A pool cleaner reverses by sending its water to a nose jet instead of a tail jet, and this rotor does the switching. It turns in 60° steps inside a round bore; five rests must feed the tail and one the nose, and both may never be shut at once. Heights count from the lid below. The bore's radius is 45.5 mm at the lid and narrows by 0.6° upward, as far as 45 mm. Both ports are half circles of 19 mm radius about an axis at 22 mm: the tail port is the upper half, the nose port, opposite, the lower. Each begins 1.5 mm from the axis. A spigot on the lid, 15.4 mm thick with the same taper, ends at 33.5 mm. Above it a driving key of 8.4 x 7 mm, its corners rounded to 2.6 mm and its sides tapered by 1°, reaches 42 mm and has a pilot hole for a 3.5 mm screw. Lid ribs stand 3 mm high out to a radius of 39 mm. Water enters from above at up to 0.3 bar. 150,000 a year.

Since the ports lie at different heights, one turning part can serve both. Below a 3 mm ring at port height the wall covers 300° and leaves 60° open; above the ring it covers only the opposite 60°. At five rests the lower wall shuts the nose port. At the sixth, the upper wall shuts the tail port and the lower gap opens the nose. A port spans about 50° of the bore, so each wall laps it by 5° a side.

The windows open upward and downward, so each mould half forms one and no slides are needed.

The wall stays 0.5 mm clear of the bore, so that it cannot rub, and accepts some leakage. The drum runs on the spigot instead, which passes level with both ports. There it takes the water's side push, about 510 mm² x 0.03 MPa = 15 N, without tilting. Acetal slides on it wet. Four ribbed spokes join wall and hub, and a socket with two flats takes the key.

The part in CadQuery (millimetres):

```python
"""Valve drum. The top of the lid, from which heights count, is at z = 96 here; the tail lies toward +y."""

import math
import cadquery as cq

WALL = 2.5
DRAFT, BORE_DRAFT = 1.0, 0.6
SCREW_HOLE = 3.9
LID_Z = 93.5
GENEVA_SLOTS = 6
VALVE_FLATS = 7
VALVE_SPIGOT = 15.4
VALVE_SEAT = 129.5
VALVE_CAP = 138
VALVE_BORE, VALVE_GAP, REVERSE_ANGLE = 45.5, 0.5, 360 / GENEVA_SLOTS  # one of its six rests opens the nose jet, with 5 degrees of lap each side
JET_Z = 118
PORT_RADIUS = 19


def tan(degrees):
    return math.tan(math.radians(degrees))


def turned(profile):
    return cq.Workplane("XZ").polyline(profile).close().revolve(360, (0, 0), (0, 1))


def peg(d, z0, z1, draft=DRAFT):
    """A round of diameter d at z0 that narrows toward z1."""
    return turned([(0, z0), (d / 2, z0), (d / 2 - abs(z1 - z0) * tan(draft), z1), (0, z1)])


def valve_key(z0, z1, grow=0.0):
    """The two flats by which the driving key turns the drum."""
    flats = cq.Sketch().rect(8.4 + 2 * grow, VALVE_FLATS + 2 * grow).vertices().fillet(2.6 + grow)
    return cq.Workplane("XY", origin=(0, 0, z0)).placeSketch(flats).extrude(z1 - z0, taper=DRAFT)


def valve_bore(z):
    return VALVE_BORE - (z - LID_Z - WALL) * tan(BORE_DRAFT)


def valve_windows():
    """Where the drum has no wall: below the ring toward the tail, above it over five sixths of the round."""
    reach = 80
    side = reach * tan(REVERSE_ANGLE / 2)
    below = (
        cq.Workplane("XY", origin=(0, 0, LID_Z))
        .polyline([(0, 0), (side, reach), (-side, reach)])
        .close()
        .extrude(JET_Z - 1.5 - LID_Z, taper=DRAFT)
    )
    # the wall that stays toward the nose is widest at the ring
    height = 25 - 1.5
    apex = height * tan(DRAFT) / math.sin(math.radians(REVERSE_ANGLE / 2))
    nose_wall = (
        cq.Workplane("XY", origin=(0, 0, JET_Z + 1.5))
        .polyline([(0, apex), (-side, apex - reach), (side, apex - reach)])
        .close()
        .extrude(height, taper=DRAFT)
    )
    above = cq.Workplane("XY", origin=(0, 0, JET_Z + 1.5)).circle(60).extrude(height).cut(nose_wall)
    return below, above


def outer(z):
    return valve_bore(z) - VALVE_GAP


foot, top = JET_Z - PORT_RADIUS - 2, VALVE_CAP + WALL
hub_foot, hub = LID_Z + WALL + 3.5, VALVE_SPIGOT / 2 + 2.1

drum = turned([(outer(foot) - 2.8, foot), (outer(foot), foot), (outer(top), top), (outer(top) - WALL, top), (outer(JET_Z) - 2.95, JET_Z)])
for window in valve_windows():
    drum = drum.cut(window)
drum = drum.union(
    turned([(0, hub_foot), (hub - 0.2, hub_foot), (hub, JET_Z), (hub - 0.2, VALVE_SEAT + 1.5), (6.8, VALVE_SEAT + 3.5), (6.7, top), (0, top)])
)

# four spokes, each with a rib below
spoke_length = outer(JET_Z) - hub
spoke_middle = (outer(JET_Z) + hub) / 2 - 1
spokes = (
    cq.Workplane("XY", origin=(0, 0, JET_Z))
    .polarArray(spoke_middle, 45, 360, 4)
    .rect(spoke_length, 3)
    .extrude(1.5, both=True, taper=DRAFT)
)
ribs = (
    cq.Workplane("XY", origin=(0, 0, JET_Z - 8))
    .polarArray(spoke_middle, 45, 360, 4)
    .rect(spoke_length, 1.8)
    .extrude(7, taper=-BORE_DRAFT)
)
drum = drum.union(spokes).union(ribs)

drum = (
    drum.cut(peg(VALVE_SPIGOT + 0.2, LID_Z + WALL, VALVE_SEAT + 0.1, draft=BORE_DRAFT))
    .cut(peg(VALVE_SPIGOT + 1.4, hub_foot, hub_foot + 1, draft=45))
    .cut(valve_key(VALVE_SEAT - 1, VALVE_CAP, 0.1))
    .cut(peg(SCREW_HOLE, VALVE_CAP - 1, top + 1, draft=0))
)

result = drum
```
